- Wipes a drilling machine's column ahead of the arm's collar, so that chips and iron dust stay out of the sliding fit. One sits at each end of the collar.
- All sizes are centred on the column, which is ground to 239.95 mm and has one keyway, 16 mm wide and 6 mm deep.
- It lies against the collar's flat end, where the bore is 240 mm. A steel cover ring encloses it in a recess 256 mm in diameter and 8 mm deep; the ring's own opening is 241 mm.
- Motion: 591 mm up and down at 1.26 m/min. Column and collar swing together, so it never turns on the column.
- The column is oiled every shift and splashed with water-based coolant.
- Needed: 600 a year.

The wiper has to touch the column all round without scoring it, and dust will bed into whatever does the wiping. Felt suits: it is soft, takes the dust in, and holds some of the oil put on the column each shift.

I cut a closed ring from 8 mm sheet. With an outside diameter of 256 mm it fills the recess, so the cover ring keeps it from being dragged along the column. The bore is 239.5 mm, which presses the felt on the column by about 0.2 mm all round. That keeps contact with little drag. The ring is about 8 mm wide, and collar and cover support it to within 1 mm of the column.

It has no joint through which chips could pass, so it goes over the column's end together with the arm. It does not reach into the keyway, which has to be cleaned by hand.

The part in FreeCAD (millimetres):

```python
"""Wiper felt."""

import FreeCAD as App
import Part
from FreeCAD import Vector

COLUMN_D = 240
FELT_D = 256
FELT_H = 8


def ring(outside, inside, height):
    return Part.makeCylinder(outside / 2, height).cut(Part.makeCylinder(inside / 2, height))


result = ring(FELT_D, COLUMN_D - 0.5, FELT_H)
Part.show(result)
```
